The top frame of a robot's pedestal overhangs its front legs by 620 mm and carries the robot there. Each front leg needs a brace in the corner under the overhang. The datum is the corner where the leg's front face meets the beams' underside.

1. Beams run forward from the corner for 620 mm, and the leg runs down from it. Both are 200 mm wide steel hollow sections, open to welding along their middles.
2. Moment at the leg's face: up to 10 kN m on each side, with shocks.
3. A cart lane begins 170 mm in front of the leg. Over it, nothing may hang more than 350 mm below the beams.
4. A push-button box on the leg begins 597 mm below the beams.
5. 600 a year, for indoor use.

The lane rules out a plain triangle, which would hang about 430 mm down where the carts pass. I hollow the free edge instead. The plate runs 600 mm along the beams and 580 mm down the leg, which leaves 17 mm to the button box. Its inner corner lies 110 mm out and 195 mm down, rounded to 120 mm so that no sharp notch sits at the most stressed place.

A square corner at the datum would run into the weld that joins the leg to the beam, and the plate wouldn't seat. I cut that corner off at 45 degrees, 20 mm along each edge. The top edge also crosses the weld between the side beam and the front beam, 420 mm in front of the leg. I ask the frame's designer to have that weld ground flush there, so that the plate lies flat.

From the datum to the inner corner it is at least 224 mm, of which the cut takes 15 mm. This leaves a throat of 209 mm. In 15 mm S235 its section modulus is 15 x 209² / 6 = 109,000 mm³. Even if the gusset carried the whole 10 kN m alone, it would see 92 MPa, which S235 bears.

Both tips end blunt, 14 and 15 mm wide, because a feather edge would melt away in the weld. Laser cutting gives this outline from plate in one step. The gusset is painted with the frame.

The model, in CadQuery:

```python
"""Gusset."""

import cadquery as cq

# The first two corners cut off the datum's, which clears the weld between leg and beam
GUSSET_T, GUSSET = 15, [(0, -20), (-20, 0), (-600, 0), (-600, -14), (-110, -195), (-15, -580), (0, -580)]
INNER_CORNER, INNER_R = GUSSET[4], 120


result = (
    cq.Workplane("XY")
    .polyline(GUSSET)
    .close()
    .extrude(GUSSET_T)
    .edges("|Z")
    .edges(cq.selectors.NearestToPointSelector((*INNER_CORNER, GUSSET_T / 2)))
    .fillet(INNER_R)
)
```
